We need the part that holds a drone motor's wound core and both shaft bearings on its base; 1,000 a year. Heights are from the base's floor. The base offers a 36 H7 register 2 mm deep. On a 47 mm circle it has four M4 screws, from 22.5°, reaching 6.5 mm up, and a 3 mm dowel at 67.5° reaching 6 mm. The core (65 mm bore, 25 mm long) starts at 13 mm, with a 3 × 14 mm key at its top, half in its bore, at 22.5°. Bearings of 32 × 9 mm start at −1 and 31 mm; the lower is fixed, the upper floats on a 2 mm spring and wears a 1 mm O-ring. Eight wire combs hang from 2 mm pegs at 29.3 mm radius, every 45° from 22.5°, 11 mm up. Turning parts begin at 39 mm, outside 41 mm diameter, and at 41.5 mm inside it; the shaft also turns within the part, with a spacer of up to 27.5 mm diameter between the bearings. It carries 21.6 N m and 411 N upward. The rotor clears the core by 0.45 mm, and cooling air must rise through the part.

A 0.45 mm air gap leaves little for eccentricity, so the core's seat and both bearing seats are turned in one chucking. 6061-T6 is light and carries heat from core to air.

- The lower bearing seat is 31.98 mm, a light press, under a shoulder that takes the thrust. The upper is 32.02 mm, so its ring can slide; the O-ring's groove leaves 1.7 mm of tube wall.
- Eight milled passages let air through. Below the core they leave legs 8 mm wide, with 2 mm of metal each side of an M4 thread. Inside the core the legs thin to 2 mm fins, for more air.
- The key's groove is as deep as the 1.5 mm seat wall, so it lies over a fin. At 21.6 N m the key sees 665 N, about 32 MPa, even if the bond does nothing.
- A 68 mm ledge sets the core's height and takes the pegs.

The model, in CadQuery:

```python
"""Stator carrier. Bearing tube, cooling fins and the seat of the core, on eight legs that let the air in."""

import math
import cadquery as cq

LEAD_IN = 0.3
GLUE = 0.05  # bond line
M3, M4, M5 = 3, 4, 5
TAP_DRILL = {M3: 2.5, M4: 3.3, M5: 4.2}
DRILL_POINT = 140
PIN_D = 3
PIN_L = 14
PIN_PLAY = 0.05
PIN_DRILL = 2.8
PIN_SLIP_D = 3.1
FLOOR_Z = 10
REGISTER_D = 36
FOOT_SCREWS, FOOT_PCD = 4, 47
STATOR_BORE = 65
SHEET_T, SHEETS, STACK_Z = 0.2, 125, 23
STACK_L = SHEET_T * SHEETS
COMB_PEG_D = 2
COMB_PEG_L = 1.5
COMB_PEG_R = 29.3
BEARING_D = 32
BEARING_W = 9
LOWER_BEARING_Z, UPPER_BEARING_Z = 9, 41
SPRING_L = 2
O_GROOVE_D = 33.6
O_GROOVE_W = 1.3
FOOT_D, SPIGOT_L, SPIGOT_PLAY = 55, 1.7, 0.04
TUBE_D, TUBE_STEP_D = 37, 28
LOWER_SEAT_D = BEARING_D - 0.02  # the middle of 32 N6; with retaining compound
UPPER_SEAT_D = BEARING_D + 0.02  # the middle of 32 G6; greased
LEDGE_D, LEDGE_T = 68, 2
FINS, FIN_W, LEG_W, PASSAGE_OUT, PASSAGE_R = 8, 2, 8, 31, 3.5
FOOT_THREAD, FOOT_DRILL, DOWEL_DEPTH = 8, 10, 7
FIN_TURN = 180 / FINS
DOWEL_TURN = FIN_TURN + 360 / FINS
SEAT_D = STATOR_BORE - GLUE
LEDGE_Z = STACK_Z - FLOOR_Z
SEAT_TOP = LEDGE_Z + STACK_L
LOWER_STEP = LOWER_BEARING_Z + BEARING_W - FLOOR_Z
UPPER_STEP = UPPER_BEARING_Z - SPRING_L - FLOOR_Z
O_GROOVE_Z = UPPER_BEARING_Z + BEARING_W / 2 - FLOOR_Z
TUBE_TOP = UPPER_BEARING_Z + BEARING_W + 0.5 - FLOOR_Z


def polar(r, angle):
    return r * math.cos(math.radians(angle)), r * math.sin(math.radians(angle))


def bolt_circle(count, pcd, first=0):
    return [polar(pcd / 2, first + k * 360 / count) for k in range(count)]


FOOT_HOLES = bolt_circle(FOOT_SCREWS, FOOT_PCD, FIN_TURN)
DOWEL_HOLE = polar(FOOT_PCD / 2, DOWEL_TURN)
KEY_HOLE = polar(STATOR_BORE / 2, FIN_TURN)
COMB_HOLES = bolt_circle(FINS, 2 * COMB_PEG_R, FIN_TURN)


def sector(r_in, r_out, count, rib, corner, z, length):
    """One of count openings between ribs, about +x, that runs up from z."""
    half = 180 / count
    a_in = half - math.degrees(math.asin(rib / 2 / r_in))
    a_out = half - math.degrees(math.asin(rib / 2 / r_out))
    return (
        cq.Workplane("XY", origin=(0, 0, z))
        .moveTo(*polar(r_in, -a_in))
        .lineTo(*polar(r_out, -a_out))
        .threePointArc((r_out, 0), polar(r_out, a_out))
        .lineTo(*polar(r_in, a_in))
        .threePointArc((r_in, 0), polar(r_in, -a_in))
        .close()
        .extrude(length)
        .edges("|Z")
        .fillet(corner)
    )


def air_passages(rib, z, length):
    opening = sector(TUBE_D / 2, PASSAGE_OUT, FINS, rib, PASSAGE_R, z, length).val()
    return cq.Workplane("XY").polarArray(0, 0, 360, FINS).eachpoint(lambda loc: opening.moved(loc), True)


def drill_point(d):
    return d / 2 / math.tan(math.radians(DRILL_POINT / 2))


def blind_hole(d, depth, drill_d, drill_depth):
    """A tapped or reamed hole that runs up from z = 0, and the drilled hole beyond it."""
    return (
        cq.Workplane("XZ")
        .polyline([(0, 0), (d / 2, 0), (d / 2, depth), (drill_d / 2, depth), (drill_d / 2, drill_depth),
                   (0, drill_depth + drill_point(drill_d))])
        .close()
        .revolve(360, (0, 0, 0), (0, 1, 0))
    )


def drilled_hole(d, depth):
    """A blind hole that runs up from z = 0."""
    return (
        cq.Workplane("XZ")
        .polyline([(0, 0), (d / 2, 0), (d / 2, depth), (0, depth + drill_point(d))])
        .close()
        .revolve(360, (0, 0, 0), (0, 1, 0))
    )


def at_points(tool, points):
    return cq.Workplane("XY").pushPoints(points).eachpoint(lambda loc: tool.val().moved(loc), True)


def circles(part, *places):
    """The round edges about the axis at the given (diameter, height)."""
    return part.edges("%CIRCLE").filter(
        lambda edge: any(abs(edge.radius() - d / 2) < 1e-3 and abs(edge.Center().z - z) < 1e-3 for d, z in places)
    )


spigot, ledge = REGISTER_D - SPIGOT_PLAY, LEDGE_Z - LEDGE_T
screw_hole = blind_hole(M4, FOOT_THREAD, TAP_DRILL[M4], FOOT_DRILL)
dowel_hole = blind_hole(PIN_SLIP_D, DOWEL_DEPTH, PIN_DRILL, FOOT_DRILL)
peg_hole = drilled_hole(COMB_PEG_D, COMB_PEG_L)
o_groove = cq.Workplane("XY", origin=(0, 0, O_GROOVE_Z)).cylinder(O_GROOVE_W, O_GROOVE_D / 2)
key_hole = (
    cq.Workplane("XY", origin=(*KEY_HOLE, SEAT_TOP))
    .circle((PIN_D + PIN_PLAY) / 2)
    .extrude(-PIN_L)
)

carrier = (
    cq.Workplane("XZ")
    .polyline([
        (LOWER_SEAT_D / 2, -SPIGOT_L), (spigot / 2, -SPIGOT_L), (spigot / 2, 0), (FOOT_D / 2, 0), (FOOT_D / 2, ledge),
        (LEDGE_D / 2, ledge), (LEDGE_D / 2, LEDGE_Z), (SEAT_D / 2, LEDGE_Z), (SEAT_D / 2, SEAT_TOP),
        (TUBE_D / 2, SEAT_TOP), (TUBE_D / 2, TUBE_TOP), (UPPER_SEAT_D / 2, TUBE_TOP), (UPPER_SEAT_D / 2, UPPER_STEP),
        (TUBE_STEP_D / 2, UPPER_STEP), (TUBE_STEP_D / 2, LOWER_STEP), (LOWER_SEAT_D / 2, LOWER_STEP),
    ])
    .close()
    .revolve(360, (0, 0, 0), (0, 1, 0))
    .cut(o_groove)
)
carrier = circles(carrier, (LOWER_SEAT_D, -SPIGOT_L), (spigot, -SPIGOT_L), (SEAT_D, SEAT_TOP), (TUBE_D, TUBE_TOP),
                  (UPPER_SEAT_D, TUBE_TOP)).chamfer(LEAD_IN)
carrier = (
    carrier
    .cut(air_passages(LEG_W, 0, LEDGE_Z))
    .cut(air_passages(FIN_W, LEDGE_Z, STACK_L))
    .cut(key_hole)
    .cut(at_points(screw_hole, FOOT_HOLES))
    .cut(at_points(dowel_hole, [DOWEL_HOLE]))
    .cut(at_points(peg_hole.translate((0, 0, ledge)), COMB_HOLES))
)

result = carrier
```
